- Two taper roller bearings stand back to back on an overhung 35 mm journal in a robot's linkage. Something must hold their inner rings apart.
- The gap between the inner rings is 4 mm nominal, and their faces toward it are 38.2 mm across. It differs a little from pivot to pivot, and it decides the preload.
- The bearings' cages begin at 45 mm across, close beside the gap, and must run free.
- An M10 screw at the journal's end clamps both rings and whatever lies between them with about 25 kN.
- The part is slid on by hand during assembly and lies in grease.
- 20 a year.

A plain ring does this, provided that its thickness can be matched to each pivot. It is turned from C45 tube and ground to the thickness that gives the right preload, nominally 4 mm. The screw can then be tightened fully: rings and spacer become one solid stack, which also stiffens the journal.

The bore is 35.3, so the ring slides on easily; it needs no centring beyond that. The outside is 40, which leaves 2.5 mm all round to the cages.

The inner rings cover about 167 mm² of its face, so 25 kN presses there with 150 MPa. C45 bears that without hardening.

The part in build123d (millimetres):

```python
"""Pivot spacer. On an overhung pin the inner rings are clamped solid on it, and stiffen the journal; it is ground to set their preload."""

from types import SimpleNamespace as Sizes
from build123d import *

PIVOT_BEARING = Sizes(name="taper roller bearing 32007, 35 x 62 x 18", bore=35, od=62, t=18, b=18, c=14, corner=1,
                      roller=6.25, rollers=21, raceway=16.83, lean=14.83, apex=-78.04, reach=89.5)
HUB_CLIP = Sizes(name="bore circlip DIN 472 62 x 2, groove 65 x 2.15", t=2, groove=65, slot=2.15, back=5.5, lug=7.3, gap=8.1, hole=2.5)
HUB_RING = Sizes(name="shim ring 50 x 62 x 1, steel, DIN 988", bore=50, od=61.8, t=1)  # its outside is d12; one on each side of the circlip leaves the cages room
CUP_BACK = HUB_CLIP.t / 2 + HUB_RING.t  # outer ring's back from the hub's middle
CONE_BACK = CUP_BACK + PIVOT_BEARING.t  # inner ring's back from the hub's middle
CONE_SPACER = 40
CONE_SPACER_PLAY = 0.3
CONE_SPACER_T = 2 * (CONE_BACK - PIVOT_BEARING.b)


def pivot_spacer_outline():
    with BuildSketch() as spacer:
        Circle(CONE_SPACER / 2)
        Circle((PIVOT_BEARING.bore + CONE_SPACER_PLAY) / 2, mode=Mode.SUBTRACT)
    return spacer.sketch


with BuildPart() as spacer:
    extrude(pivot_spacer_outline(), CONE_SPACER_T)

result = spacer.part
```
